A benchtop incubator has a case in two pieces. This one closes the underside and the right side, the other the top and the left. Places are (x,y) in mm from the middle of the front, x to the right, y up.
- Case: 700 x 700 outside, 566.9 deep.
- The pieces meet at y = 287 on the right and y = -287 on the left, with no raw edge showing.
- Front opening 574 square. Chamber screws, 3.9 mm: (±100,-293.5), (±293.5,-293.5), (293.5,±100), (293.5,±280).
- An insulated chamber, 640 square, slides in from behind. Rear screws, 3.9 mm: (0,-337), (±220,-337), (337,0), (337,±220).
- Four M8 feet, 25 from the sides and 39 from front and rear. One may take 910 N, spread by a 50 x 90 plate.
- M5 hinge screws in the right side, 20 behind the front, at y = -300 and -330. The same holes in the left are plugged.
- Stacking kit, 6 mm holes in the front: (±176,-338), (±246,-338).
- The door's strikes and a lock's keeper go on the other piece, with 3.9 mm screws at x = -305, y = ±18, ±175.5 and ±230.5. Turned over, the same holes are spare on this one, at x = 305.
- Wiped with ethanol; 600 a year.

The case needs long, straight faces and many accurately placed holes, at 600 a year. That suits 1.21 mm DC01 sheet, laser-cut and folded, then powder coated once the two pieces are spot welded.

The section is an L: a 700 mm floor, a right wall 637 mm high and a 63 mm lip on the left. The same outline turned over makes the other piece. At each seam a 25 mm flange turns inward and lies on its partner, so welds and cut edges are inside.

At the front corners the sides run on to 0.2 mm behind the front return. Stopped where the bends begin, 2.4 mm behind the front, they would leave a 1.2 mm slit and the return's cut end bare for 61 mm. The corners are TIG welded, which also fills the 2.4 mm notches where bends meet, and dressed flush before coating.

The rear corners as drawn still show a raw edge: for 65 mm above the floor the sides have no rear return and end 2.4 mm short of the rear. Before the part is made, 25 mm returns must run on there to the floor's, on the right wall and the left lip, and these corners be TIG welded and dressed too.

The front returns are 63 mm wide, which leaves the 574 mm opening and puts the chamber's screws 6.5 mm from its edge. The rear returns are only 25 mm, so the rear opening is 650 mm and the 640 mm chamber passes with 5 mm a side.

All bends have a 1.21 mm inside radius, so one set-up serves. The foot holes are 10.5 mm, clear of the M8 stems, and leave the load to the plates.

The part in CadQuery (millimetres):

```python
"""Lower shell."""

import cadquery as cq


def grid(xs, ys):
    """Every pair of an x and a y."""
    return [(x, y) for x in xs for y in ys]


THIN = 0.91
SHEET = 1.21
BEND, SEAM = 2 * SHEET, 0.2
PILOT, CLEAR = 3.0, 4.5  # for 3.9 tapping screws
WIDTH = 700
DEPTH = 635
HALF = WIDTH / 2
DOOR_D, DOOR_GAP, RETURN = 56, 10, 63
FRONT, OPENING = DOOR_D + DOOR_GAP, HALF - RETURN
REAR_RETURN = 25
CASE_BACK = DEPTH - THIN - SHEET
FOOT_X, FOOT_IN = 325, 39
FEET = grid((-FOOT_X, FOOT_X), (FRONT + FOOT_IN, CASE_BACK - FOOT_IN))
FRONT_ROW, REAR_ROW = 293.5, 337
FRONT_SCREWS = [*grid((-FRONT_ROW, -100, 100, FRONT_ROW), (-FRONT_ROW, FRONT_ROW)), *grid((-FRONT_ROW, FRONT_ROW), (-280, -100, 100, 280))]
REAR_SCREWS = [*grid((-220, 220), (-REAR_ROW, REAR_ROW)), *grid((-REAR_ROW, REAR_ROW), (-220, 220))]
PAN_SCREWS = [(0, -REAR_ROW), (0, REAR_ROW), (-REAR_ROW, 0), (REAR_ROW, 0)]  # these rear screws hold the chamber while the others are out
HINGE_V = 315
HINGE_PITCH = 30
HINGE_REACH = 25
HINGE_Y = DOOR_D + DOOR_GAP / 2
HINGE_ROWS = [s * HINGE_V + d * HINGE_PITCH / 2 for s, d in grid((1, -1), (1, -1))]
CLINCH_D = 6.4
FOOT_NUT_D = 10.5
STRIKE_X = -305
STRIKE_V = 203
STRIKE_PITCH = 55
STRIKE_ROWS = [s * STRIKE_V + d * STRIKE_PITCH / 2 for s, d in grid((1, -1), (1, -1))]


def folded(plane, points, t):
    """The section of a sheet that lies to the left of a line of points, with square bends to the left; their inside radius is t."""
    points = [cq.Vector(*p) for p in points]
    ways = [(b - a).normalized() for a, b in zip(points, points[1:])]
    bends = list(zip(points[1:], ways, ways[1:]))

    def left(way):
        return cq.Vector(-way.y, way.x) * t

    section = plane.moveTo(points[0].x, points[0].y)
    for corner, a, b in bends:
        start, end = corner - a * (2 * t), corner + b * (2 * t)
        section = section.lineTo(start.x, start.y).tangentArcPoint((end.x, end.y), relative=False)
    end = points[-1] + left(ways[-1])
    section = section.lineTo(points[-1].x, points[-1].y).lineTo(end.x, end.y)
    for corner, a, b in reversed(bends):
        start, end = corner + b * (2 * t) + left(b), corner - a * (2 * t) + left(a)
        section = section.lineTo(start.x, start.y).tangentArcPoint((end.x, end.y), relative=False)
    end = points[0] + left(ways[0])
    return section.lineTo(end.x, end.y).close()


def channel(points, length, t):
    """A folded sheet along x; points are (y, z)."""
    return folded(cq.Workplane("YZ"), points, t).extrude(length / 2, both=True)


def holes(places, d, z=0, depth=BEND):
    """Cutters for holes along z, a depth each way from z."""
    return cq.Workplane("XY").workplane(offset=z - depth).pushPoints(places).circle(d / 2).extrude(2 * depth)


def case_shell():
    """The roof, one side and a lip of the other side. Two of these, one turned over, close the case."""
    length, inner = CASE_BACK - FRONT, HALF - REAR_RETURN
    outline = [(inner, OPENING), (HALF, OPENING), (HALF, HALF), (-HALF, HALF), (-HALF, -OPENING), (-inner, -OPENING)]
    flanges = [(inner, -length), (HALF, -length), (HALF, 0), (OPENING, 0)]
    shell = (
        folded(cq.Workplane("XY").workplane(offset=-BEND), outline, SHEET)
        .extrude(2 * BEND - length)
        .union(channel(flanges, WIDTH - 2 * BEND, SHEET))
        .union(channel(flanges, 2 * (OPENING - BEND), SHEET).rotate((0, 0, 0), (0, 0, 1), 90))
    )
    # the front flanges run on across the corners
    roof_flange = cq.Workplane("XY").moveTo(0, HALF - (RETURN + BEND) / 2).rect(WIDTH, RETURN - BEND).extrude(-SHEET)
    side_flange = (
        cq.Workplane("XY")
        .moveTo(-HALF + (RETURN + BEND) / 2, 0)
        .rect(RETURN - BEND, 2 * (OPENING - SEAM))
        .extrude(-SHEET)
    )
    # beside the roof's front flange the sides run on, to a seam behind it that is TIG welded and dressed flush
    lip_end = folded(
        cq.Workplane("XY").workplane(offset=-BEND), [(inner, OPENING), (HALF, OPENING), (HALF, HALF - BEND)], SHEET
    ).extrude(BEND - SHEET - SEAM)
    side_end = folded(
        cq.Workplane("XY").workplane(offset=-BEND), [(-HALF, HALF - BEND), (-HALF, OPENING)], SHEET
    ).extrude(BEND - SHEET - SEAM)
    # hinge holes; those on the left are plugged
    hinge_holes = (
        cq.Workplane("YZ")
        .pushPoints([(v, FRONT - HINGE_Y - HINGE_REACH) for v in HINGE_ROWS])
        .circle(CLINCH_D / 2)
        .extrude(WIDTH, both=True)
    )
    return (
        shell.union(roof_flange)
        .union(side_flange)
        .union(lip_end)
        .union(side_end)
        .cut(holes(FRONT_SCREWS, CLEAR))
        .cut(holes([(STRIKE_X, v) for v in (*STRIKE_ROWS, -18, 18)], PILOT))  # for the door's strikes and a lock's keeper, which go on the other piece; spare on this one
        .cut(holes(REAR_SCREWS + PAN_SCREWS, PILOT, -length))
        .cut(hinge_holes)
    )


foot_holes = (
    cq.Workplane("XZ")
    .workplane(offset=HALF)
    .pushPoints([(x, FRONT - y) for x, y in FEET])
    .circle(FOOT_NUT_D / 2)
    .extrude(-SHEET)
)

result = (
    case_shell()
    .rotate((0, 0, 0), (0, 0, 1), 180)
    .cut(foot_holes)
    .cut(holes(grid((-246, -176, 176, 246), (-338,)), 6))  # for the stacking kit
)
```
